- One of four posts between the deck and top plate of a racing drone; the plates' faces are 34 apart.
- Datum: the deck's face, on the post's axis.
- From below, an M5 bolt reaches 8 into the post through a 5.3 hole in the deck. It also clamps an arm root under the deck.
- From above, an M5 screw reaches 10 into it.
- Printed mounts with a bore of 8.4 slide down over the post from the top.
- The post must be held still while either screw is tightened.
- A crashed arm pulls on the lower bolt with about 1,150 N.
- Light weight matters; dew and wet grass.
- 1,600 a year.

Turned from 8 mm bar in aluminium 6061-T6 and anodised, the post is 34 long and passes through the mounts' 8.4 bores with 0.4 of play.

Both ends are tapped M5, 12 deep, so neither screw bottoms. A 4.2 core runs right through, which means one drilling and less weight.

To hold it, the lowest 5 mm is milled to a hexagon 7 across flats. The hexagon's corners stay within the 8 mm round, so the mounts still slide over it. On the front posts the camera mount then hides it, and the tightened screw at the other end must hold the post. It leaves 1 mm of wall outside the thread at the flats, the post's thinnest place. Round the deck's 5.3 hole, about 19 mm² of the foot's face bears. The lower bolt is tightened to 2.5 N·m and so clamps with about 2.5 / (0.2 × 0.005) = 2,500 N. With the whole crash load on top, the face bears (2,500 + 1,150) / 19 = 192 N/mm², below the 240 or so at which 6061-T6 yields. At 5.5 N·m, usual for an M5 bolt in steel, it would be 350 and the foot would yield, so the torque must be kept to 2.5 N·m. The outer edges have 0.3 chamfers.

CAD program (CadQuery, mm):

```python
"""Standoff."""

import math

import cadquery as cq

STANDOFF_D, STANDOFF_L, STANDOFF_THREAD = 8, 34, 12  # M5 in both ends
STANDOFF_FLATS, STANDOFF_FOOT = 7, 5  # a hexagon at the foot takes the spanner
M5, M5_CORE, EDGE_BREAK = 5, 4.2, 0.3

around_hexagon = (
    cq.Workplane("XY")
    .circle(STANDOFF_D)
    .polygon(6, STANDOFF_FLATS / math.cos(math.pi / 6))
    .extrude(STANDOFF_FOOT)
)

post = (
    cq.Workplane("XY")
    .circle(STANDOFF_D / 2)
    .extrude(STANDOFF_L)
    .edges("%CIRCLE")
    .chamfer(EDGE_BREAK)
    .cut(around_hexagon)
    .faces(">Z")
    .workplane()
    .cboreHole(M5_CORE, M5, STANDOFF_THREAD)
    .faces("<Z")
    .workplane()
    .hole(M5, STANDOFF_THREAD)
)

result = post
```
